A camper's table column is a tube that is pushed into a floor socket at one end and into the table top's socket at the other. Each end needs a plug. Datum: the tube's end; z runs outwards.

- Tube: aluminium, 55 outside, 51 bore. The plug never has to come out of it.
- Socket: cast aluminium, 52 deep, with a bore tapering 2° a side from 51.8 at the mouth. The mouth must come to rest at z = 39.
- The joint holds by friction alone and lets go with a twist by hand, from -20 to +60 °C.
- For travel, a 5 mm elastic cord loops round the plug at z = 25 and must not slip along it.
- An elbow on the table's edge bends the joint with 32 N·m.
- It is carried by hand, so weight counts.
- Yearly need: 600.

Friction has to hold the joint, so the plug copies the socket's 2° taper, shallow enough to hold itself. It starts at 52 mm diameter at z = 36 and is 40 mm long. It grips 3 mm before its collar could touch, so the taper always seats first. Aluminium in aluminium expands alike, and warmth does not wedge it.

The plug is turned from 6061-T6 bar and black anodised. The spigot is 50.6 mm in diameter and 40 mm long, leaving 0.2 mm a side for epoxy. The 55 mm collar continues the tube and has two round grooves, 1 mm deep, at z = 12 and 25; the outer one keeps the cord.

A 44 mm bore from the spigot's end takes out 0.43 kg and leaves a 12 mm end wall. At the weakest section, where the spigot leaves the tube, 32 N·m gives only 6 MPa. Both ends have 1.5 mm lead-in chamfers, and two 8 mm blind holes lie in the outer face.

The part in CadQuery (millimetres):

```python
"""Column plug. Spigot, grooved collar and the self-holding taper that enters a socket; both are aluminium, so warmth doesn't wedge them."""

from math import radians, tan
import cadquery as cq

FIT = 0.2
COLUMN_D = 55
COLUMN_WALL = 2
SPIGOT_D, SPIGOT_L, PLUG_BORE, PLUG_END = COLUMN_D - 2 * (COLUMN_WALL + FIT), 40, 44, 12
COLLAR_L, TAPER_L, TAPER_D, TAPER = 36, 40, 52, tan(radians(2))
PLUG_CHAMFER, PLUG_HOLES, PLUG_HOLE_D = 1.5, [(-11, -7), (11, 7)], 8
CORD_D = 5
GROOVES = (12, 25)
GROOVE_DEPTH = 1
CORD_R = (COLUMN_D + CORD_D) / 2 - GROOVE_DEPTH


spigot, collar, tip, end = SPIGOT_D / 2, COLUMN_D / 2, TAPER_D / 2 - TAPER_L * TAPER, COLLAR_L + TAPER_L
plug = (
    cq.Workplane("XZ")
    .polyline([(0, -SPIGOT_L), (spigot, -SPIGOT_L), (spigot, 0), (collar, 0), (collar, COLLAR_L - PLUG_CHAMFER), (TAPER_D / 2, COLLAR_L), (tip, end), (0, end)])
    .close()
    .revolve(360, (0, 0), (0, 1))
    .edges("<Z or >Z")
    .chamfer(PLUG_CHAMFER)
)
cords = (
    cq.Workplane("XZ")
    .pushPoints([(CORD_R, z) for z in GROOVES])
    .circle(CORD_D / 2)
    .revolve(360, (0, 0), (0, 1))
)
plug = (
    plug.cut(cords)
    .faces(">Z")
    .workplane(origin=(0, 0, end))
    .pushPoints(PLUG_HOLES)
    .hole(PLUG_HOLE_D, PLUG_HOLE_D)
    .faces("<Z")
    .workplane(origin=(0, 0, -SPIGOT_L))
    .hole(PLUG_BORE, SPIGOT_L + end - PLUG_END)
)

result = plug
```
